Design the part that closes the back of a pasta machine's head, behind the rear roller. It keeps fingers and flour out and leaves the top open for dough.

Positions are y (rearward from mid-depth) and z (above the worktop), in mm.

- It sits between two side plates, 184 mm apart and 1.2 mm thick. Each has two slots, 8.15 × 1.2 mm: one centred on (7.4, 132.4), rising rearward at 30°, and one on (24.4, 124.0), falling rearward at 60°.
- The roller is 30 mm in diameter, nearest at (−5.9, 112.5).
- A 10 mm tube crosses at (24, 112.5) and should be hidden from behind.
- Stay inside the plates' rear edge, a line from (39, 110) to (21, 141).
- Forward of y = 0 the top stays open.
- The plates close over its ends during assembly; no further fastening is wanted.
- It carries no working load, only a wiping hand.
- Yearly need: 50,000.

With no load but wiping, 0.6 mm DC01 steel is enough. A progressive die trims and bends it, and it is then chromed.

The section has three flats. The first rises at 30° from just behind the open mouth, 2.3 mm clear of the roller. A 90° bend leads to the second, which runs parallel to the plates' rear edge and passes the tube with 0.8 mm to spare. A 65° bend turns the last 12 mm in under the tube. Inside radii are 2.5 mm.

Each end has two tabs, 8 mm wide and 2 mm long, which reach through the 1.2 mm plates. The slots are loose on the sheet's thickness but leave only 0.15 mm on a tab's width. Because the two tabs stand at right angles, their edges fix the guard in both directions. Corners cut back by 0.6 mm help them find the slots.

The sheet is 183.7 mm long, so it never holds the plates apart.

CAD program (CadQuery, mm):

```python
"""Rear guard."""

from math import cos, radians, sin, tan
import cadquery as cq

ROLLER_L = 180
ROLLER_X = ROLLER_L / 2
PLATE_X = ROLLER_X + 2
GUARD_T, GUARD_L = 0.6, 2 * PLATE_X - 0.3
TAB_W = 8
TAB_L = 2
TAB_LEAD = 0.6
REAR_GUARD = (0.8, 128.6), 30, [(15.3, -90, 2.5), (26, -65, 2.5), (12, 0, 0)]


def polar(length, angle):
    return cq.Vector(length * cos(radians(angle)), length * sin(radians(angle)))


def bent(start, heading, legs, thickness, width):
    """Sheet, width along x, whose middle plane runs through straights and bends."""
    corner, before = cq.Vector(*start), 0
    half = polar(thickness / 2, heading + 90)
    left, right, bends = [corner + half], [corner - half], []
    for length, angle, radius in legs:
        reach = (radius + thickness / 2) * tan(radians(abs(angle) / 2))
        corner = corner + polar(before + length + reach, heading)
        half = polar(thickness / 2 / cos(radians(angle / 2)), heading + angle / 2 + 90)
        left.append(corner + half)
        right.append(corner - half)
        if angle:
            inner, outer = (left[-1], right[-1]) if angle > 0 else (right[-1], left[-1])
            # the inside first, so that the outside has metal behind it
            bends += [(inner, radius), (outer, radius + thickness)]
        heading += angle
        before = reach

    sheet = (
        cq.Workplane("YZ", origin=(-width / 2, 0, 0))
        .polyline(left + right[::-1])
        .close()
        .extrude(width)
    )
    for point, radius in bends:
        edge = cq.selectors.NearestToPointSelector((0, point.x, point.y))
        sheet = sheet.edges(edge).fillet(radius)
    return sheet


def tab_places(guard):
    """The middles of a guard's first two panels, each with its heading."""
    start, heading, ((first, angle, radius), (second, _, _), *_) = guard
    reach = (radius + GUARD_T / 2) * tan(radians(abs(angle) / 2))
    corner = cq.Vector(*start) + polar(first + reach, heading)
    return [
        (cq.Vector(*start) + polar(first / 2, heading), heading),
        (corner + polar(reach + second / 2, heading + angle), heading + angle),
    ]


def tab_outline():
    """A pair of tabs with chamfered corners, from end to end of a guard."""
    reach, edge = GUARD_L / 2 + TAB_L, TAB_W / 2
    end = [(reach - TAB_LEAD, -edge), (reach, TAB_LEAD - edge), (reach, edge - TAB_LEAD), (reach - TAB_LEAD, edge)]
    return end + [(-x, -y) for x, y in end]


path = REAR_GUARD

sheet = bent(*path, GUARD_T, GUARD_L)
for middle, heading in tab_places(path):
    normal = polar(1, heading + 90)
    plane = cq.Plane(
        origin=(0, middle.x, middle.y), xDir=(1, 0, 0), normal=(0, normal.x, normal.y)
    )
    tabs = cq.Workplane(plane).polyline(tab_outline()).close().extrude(GUARD_T / 2, both=True)
    sheet = sheet.union(tabs)

result = sheet
```
